A toy robot's torso turns by walking round one fixed gear. That gear is yours, and so is its link to a clutch below.

Heights are from the waist seam, up; everything is on one vertical axis.
- A pinion of 12 teeth, module 0.5, 20°, shifted out by 0.3 of the module and 7.2 over its tips, runs round it at 12.05 between centres, from 5.5 to 8.5.
- The nylon gearbox floor is at 4.5, with an 8.2 bore from there down to -1.
- The next gear's underside is at 8.1.
- A 2.5 steel shaft turns inside, about 160 rpm, and needs a bearing.
- The clutch hub grips a drafted hexagon from -8.9 (6.54 across flats) to -3.15 (6.68). Below it the clutch ring leaves an 8 bore.

The clutch slips at about 0.09 N·m. Greased; 150,000 a year.

A centre distance of 12.05 with a mate of 12 gives 36 teeth and 0.05 of play. At slip the tooth force is 0.09 / 0.009 = 10 N. On 2.5 of shared face with a form factor of 0.3 that is about 27 MPa, which acetal carries. It also runs on the nylon floor and the steel shaft without a bush, so gear and post are one moulding.

The gear lies from 5.2 to 8, just under its neighbour, on an 11 mm collar that rests on the gearbox floor. A round post of 7.84 to 8 turns in the gearbox bore. Below -3 it becomes a hexagon, 6.4 across flats at its end, drafted to match the hub. The shaft runs in a 2.62 bore only from 3 to 8; below that the bore opens to 3.7 and more, which keeps drag down and the wall even. A 1.2 recess in the top thins the gear's web for the same reason.

The model, in CadQuery:

```python
"""Sun gear. The gear that the torso walks round, on the hollow post that the clutch holds."""

import math
import cadquery as cq

DRAFT = math.tan(math.radians(0.7))  # ribs, bosses and pockets
FREE = 0.12
SHAFT_D = 2.5  # the steel shaft that turns inside the post
MODULE = 0.5
SHIFT = 0.3
BACKLASH = 0.08
PINION_TIP, WHEEL_TIP = 0.9, 1.2  # long tips keep the teeth in mesh over the bearings' play
SUN_TEETH = 36
CASE_Z = 3
CASE_FLOOR = CASE_Z + 1.5
SUN_Z = (5.2, 8)
POST_D, POST_HEX, POST_Z = 8, 6.4, (-11.5, -3)


def cone(d, end_d, start, end):
    """A round bar on the z axis, d across at start and end_d across at end."""
    return cq.Workplane(obj=cq.Solid.makeCone(d / 2, end_d / 2, end - start, cq.Vector(0, 0, start), cq.Vector(0, 0, 1)))


def gear_outline(teeth):
    """Involute teeth of 20 degrees, one of them on +x. Pinions are shifted out and wheels in."""
    shift = SHIFT if teeth < 17 else -SHIFT
    pitch = MODULE * teeth / 2
    base = pitch * math.cos(math.radians(20))
    root = pitch + MODULE * (shift - 1.25)
    tip = pitch + MODULE * (shift + (PINION_TIP if shift > 0 else WHEEL_TIP))
    thick = MODULE * (math.pi / 2 + 2 * shift * math.tan(math.radians(20))) - BACKLASH / 2

    def involute(r):
        angle = math.acos(min(base / r, 1))
        return math.tan(angle) - angle

    def flank(r, tooth, way):
        angle = 2 * math.pi * tooth / teeth + way * (thick / 2 / pitch + involute(pitch) - involute(r))
        return r * math.cos(angle), r * math.sin(angle)

    start = max(base, root)
    middle = (start + tip) / 2
    outline = cq.Workplane("XY").moveTo(*flank(start, 0, -1))
    for k in range(teeth):
        outline = (
            outline.threePointArc(flank(middle, k, -1), flank(tip, k, -1))
            .lineTo(*flank(tip, k, 1))
            .threePointArc(flank(middle, k, 1), flank(start, k, 1))
        )
        if base > root:
            outline = outline.lineTo(*flank(root, k, 1)).lineTo(*flank(root, k + 1, -1))
        if k < teeth - 1:
            outline = outline.lineTo(*flank(start, k + 1, -1))
    return outline.close()


low, high = SUN_Z
hex_tip, hex_root = POST_Z
hex_length = hex_root - hex_tip

teeth = gear_outline(SUN_TEETH).extrude(high - low).translate((0, 0, low))
collar = cq.Workplane("XY", origin=(0, 0, CASE_FLOOR + 0.1)).circle((POST_D + 3) / 2).extrude(low - CASE_FLOOR - 0.1)
post = cone(POST_D - 0.16, POST_D, hex_root, low)
hexagon = (
    cq.Workplane("XY", origin=(0, 0, hex_tip))
    .polygon(6, 2 * POST_HEX / math.sqrt(3))
    .workplane(offset=hex_length)
    .polygon(6, 2 * (POST_HEX + 2 * DRAFT * hex_length) / math.sqrt(3))
    .loft(ruled=True)
)
core = cone(3.7 + 2 * DRAFT * (CASE_Z - hex_tip), 3.7, hex_tip, CASE_Z)

result = (
    teeth.union(collar)
    .union(post)
    .union(hexagon)
    .cut(core)
    .faces(">Z")
    .workplane(origin=(0, 0, high))
    .hole(SHAFT_D + FREE, high - CASE_Z)
    .faces(">Z")
    .workplane(origin=(0, 0, high))
    .circle(MODULE * SUN_TEETH / 2 - 2.1)
    .circle(2.9)
    .cutBlind(-1.2)
)
```
